- Job: rock between two seats, 4 to 10 times a second, and shut one water outlet at a time. The flow alone moves it.
- Datum: the pivot axis, across the chamber.
- Seats: two flat faces 50° apart, each 3.7 mm from the axis, joined by a round notch.
- Outlets: ovals 26 mm wide, from 6 to 55 mm along one seat and from 12 to 58 mm along the other.
- Swing: 25° from seat to seat.
- Side plates: 37.2 mm apart at the axis and 36.1 mm apart 66 mm away. Each has an open cradle of 3.5 mm radius about the axis. The chamber walls behind them are 42.4 mm apart.
- End of the room: a flat plate 67.7 mm from the axis.
- Worst load: 0.8 bar across a shut outlet.
- Chlorinated water with grit. 50,000 a year, and it is a spare part.

Seats 50° apart and a 25° swing leave a wedge of 25°. It is 66 mm long, so it overlaps the farther outlet by 8 mm and clears the end plate by 1.7 mm.

I mould it in TPU, which beats softly on the seats and seals over grit better than a hard plastic.

No pin is needed. The nose has a 3.5 mm radius and rocks in the notch, and it runs on at each side as a 6.6 mm stub that lies in a cradle.

A solid wedge would be slow to mould and slow to swing, so it is cored from both sides, down to 3.4 mm walls and a 3.4 mm web in the middle. At 0.8 bar a wall spanning the 26 mm outlet would see 0.08 × 26² / 8 = 6.8 N·mm per mm, or 3.5 MPa. The web keeps it from caving in.

Side play is 0.4 mm, and the sides follow the plates' taper.

The model, in build123d:

```python
"""Flapper."""

from functools import cache
from math import cos, radians, sin, tan
from build123d import *

BORE_DRAFT = 0.6
PLAY = 0.2  # clearance of small moulded faces
RIB_DRAFT = 0.5
HEAD_HALF = 26
HEAD_TAPER = 0.6
HEAD_WALL = 2.6
LEDGE = 1
NOSE_AT = (42.5, 0, 20)
NOSE_LEAN = 22.5
APEX, ROOF_SLOPE, BACK_SLOPE = (-69, 111.4), 23.5, 73.5
NOSE_R, FLAPPER_R, FLAPPER_HALF_ANGLE = 3.5, 66, 12.5
FLAPPER_WALL, FLAPPER_PLAY, FLAPPER_CHAMFER = 3.4, 0.4, 1
CHEEK_T = 2.4


def toward(angle):
    """The unit vector in the plane of symmetry that points forward, and down by the angle."""
    return Vector(cos(radians(angle)), 0, -sin(radians(angle)))


NOSE = Plane(NOSE_AT, x_dir=toward(-NOSE_LEAN), z_dir=-toward(90 - NOSE_LEAN))
CHAMBER_HALF_ANGLE, CHAMBER_SLOPE = (BACK_SLOPE - ROOF_SLOPE) / 2, (BACK_SLOPE + ROOF_SLOPE) / 2
FAR = 200


def apex(inset):
    """Where the outer faces of the two seats' walls meet when both are set in by the inset."""
    return Vector(APEX[0], 0, APEX[1]) + toward(CHAMBER_SLOPE) * inset / sin(radians(CHAMBER_HALF_ANGLE))


PIVOT = apex(HEAD_WALL + NOSE_R + PLAY)


def polygon(*points):
    """A face through the points, in either sense."""
    face = Face(Wire.make_polygon(points))
    return face if face.normal_at().Z > 0 else -face


def turned(profile):
    """The solid that a profile of (radius, height) sweeps about z."""
    with BuildPart() as body:
        with BuildSketch(Plane.XZ):
            add(profile)
        revolve(axis=Axis.Z)
    return body.part


def corners(sketch, *points):
    """The sketch's vertices that lie nearest to the points."""
    return [sketch.vertices().sort_by_distance(p)[0] for p in points]


def chamber_half_width():
    """Half the valve chamber's width at the pivot."""
    return HEAD_HALF - HEAD_WALL - LEDGE - NOSE.to_local_coords(PIVOT).Z * tan(radians(HEAD_TAPER))


def cheek_gap(drop):
    """Half the gap between the side plates, at a distance from the pivot axis: they thicken away from it."""
    return chamber_half_width() - PLAY - CHEEK_T - drop * tan(radians(RIB_DRAFT))


def flapper_outline(inset, corner_r):
    tip = (NOSE_R - inset) / sin(radians(FLAPPER_HALF_ANGLE))
    spread = 2 * FLAPPER_R * tan(radians(FLAPPER_HALF_ANGLE))
    with BuildSketch() as wedge:
        Polygon((-tip, 0), (2 * FLAPPER_R - tip, -spread), (2 * FLAPPER_R - tip, spread), align=None)
        Circle(FLAPPER_R - inset, mode=Mode.INTERSECT)
        fillet(wedge.vertices().sort_by(Axis.X)[0], corner_r if inset else NOSE_R)
        fillet(corners(wedge, (FLAPPER_R, -spread / 2), (FLAPPER_R, spread / 2)), corner_r)
    return wedge.sketch


@cache
def make_flapper():
    """A hollow wedge whose round nose runs on as a stub at each side."""
    near, far = (cheek_gap(along) - FLAPPER_PLAY for along in (-2 * NOSE_R, FLAPPER_R + 1))
    outline, pocket = flapper_outline(0, FLAPPER_CHAMFER + 0.6), flapper_outline(FLAPPER_WALL, 1.4)
    r, end = NOSE_R - PLAY, chamber_half_width() - FLAPPER_PLAY
    stub = turned(polygon((0, far - 2), (r, far - 2), (r - 0.05, end - 0.4), (r - 0.4, end), (0, end)))
    with BuildPart() as flapper:
        extrude(outline, amount=near + 1, taper=RIB_DRAFT)
        with BuildSketch(Plane.XZ):
            Polygon((-2 * NOSE_R, near), (FLAPPER_R + 1, far), (FLAPPER_R + 1, FAR), (-2 * NOSE_R, FAR), align=None)
        extrude(amount=FLAPPER_R, both=True, mode=Mode.SUBTRACT)
        chamfer(flapper.faces().sort_by(Axis.Z)[-1].edges(), FLAPPER_CHAMFER)
        extrude(Pos(0, 0, FLAPPER_WALL / 2) * pocket, amount=near, taper=-BORE_DRAFT, mode=Mode.SUBTRACT)
        add(stub)
        mirror(about=Plane.XY)
    return flapper.part


result = make_flapper()
```
